Branches strike the work lamps on a log crane's column, so each lamp stands inside a guard bent from 4 mm strip, which is open at the rear. This part stiffens that rear side. From the column's plate and the guard's underside, the guard's outline runs 172 mm out, up to 130 mm at its outer end, to 144 mm at 102 mm out, and level back to the plate. Its bends have a 10 mm outside radius. The lamp's ribbed rear covers 56 to 146 mm out and 26 to 112 mm up, and its lead enters there. 240 a year, outdoors.

An open bent strip folds sideways when a branch hits it. A flat plate welded across its rear edge, and to the column, holds the shape. It is 4 mm S235 like the strip, laser-cut to the same outline with 10 mm corners, so that no edge stands out to catch twigs. The two corners at the column stay square for the weld.

A closed plate would shut off the lamp's lead and the air to its cooling ribs. I therefore cut a window from 55 to 158 mm out and 14 to 119 mm up, slightly larger than the lamp's rear. A frame about 14 mm wide remains below and outside, and 55 mm next to the column, where the bending is greatest. The window's corners have a 12 mm radius.

CAD program (build123d, mm):

```python
"""Lamp back."""

from collections import namedtuple
from math import acos, atan2, cos, degrees, hypot, radians, sin, tan
from build123d import *

Round = namedtuple("Round", "x y r")  # in an outline: an arc about this centre
Via = namedtuple("Via", "x y")  # in an outline: a point on the arc between two corners


def turned(point, angle, about=(0, 0)):
    """A point of a link that stands at that angle on its pivot."""
    c, s = cos(radians(angle)), sin(radians(angle))
    return about[0] + point[0] * c - point[1] * s, about[1] + point[0] * s + point[1] * c


def span(a, b):
    return hypot(b[0] - a[0], b[1] - a[1])


def heading(a, b):
    return degrees(atan2(b[1] - a[1], b[0] - a[0]))


LAMP_H = 144
LAMP_OUT = 172
LAMP_T = 4
LAMP_CREASE, LAMP_DROP, LAMP_BEND = 102, 14, 6  # the guard's roof falls toward its outer end
LAMP_GUARD = [(0, 0), (LAMP_OUT, 0), (LAMP_OUT, LAMP_H - LAMP_DROP), (LAMP_CREASE, LAMP_H), (0, LAMP_H)]


def outline(*nodes):
    """A face through corners (x, y) or (x, y, fillet), round Round centres and through Via points, listed anticlockwise."""
    stops = [n for n in nodes if not isinstance(n, Via)]
    vias = {id(a): b for a, b in zip(nodes, nodes[1:] + nodes[:1]) if isinstance(b, Via)}
    runs = []
    for a, b in zip(stops, stops[1:] + stops[:1]):
        ra, rb = (n.r if isinstance(n, Round) else 0 for n in (a, b))
        out = heading(a, b) - degrees(acos((ra - rb) / span(a, b)))
        runs.append([turned((ra, 0), out, a), turned((rb, 0), out, b), out + 90])
    with BuildSketch() as sketch:
        with BuildLine():
            for node, before, after in zip(stops, runs[-1:] + runs, runs):
                swing = (after[2] - before[2]) % 360
                if isinstance(node, Round):
                    ThreePointArc(before[1], turned((node.r, 0), before[2] - 90 + swing / 2, node), after[0])
                elif len(node) == 3:
                    swing = (swing + 180) % 360 - 180
                    back = node[2] * tan(radians(abs(swing) / 2))
                    before[1], after[0] = turned((-back, 0), before[2], node), turned((back, 0), after[2], node)
                    TangentArc(before[1], after[0], tangent=turned((1, 0), before[2]))
            for node, (start, end, _) in zip(stops, runs):
                ThreePointArc(start, tuple(vias[id(node)]), end) if id(node) in vias else Line(start, end)
        make_face()
    return sketch.sketch


def oblong(x0, x1, y0, y1, r=0):
    return outline(*[(x, y, r) if r else (x, y) for x, y in ((x0, y0), (x1, y0), (x1, y1), (x0, y1))])


with BuildPart() as p:
    extrude(outline(LAMP_GUARD[0], *[(*corner, LAMP_BEND + LAMP_T) for corner in LAMP_GUARD[1:-1]], LAMP_GUARD[-1]), LAMP_T)
    extrude(oblong(55, LAMP_OUT - 14, 14, LAMP_H - 25, 12), LAMP_T, mode=Mode.SUBTRACT)

result = p.part
```
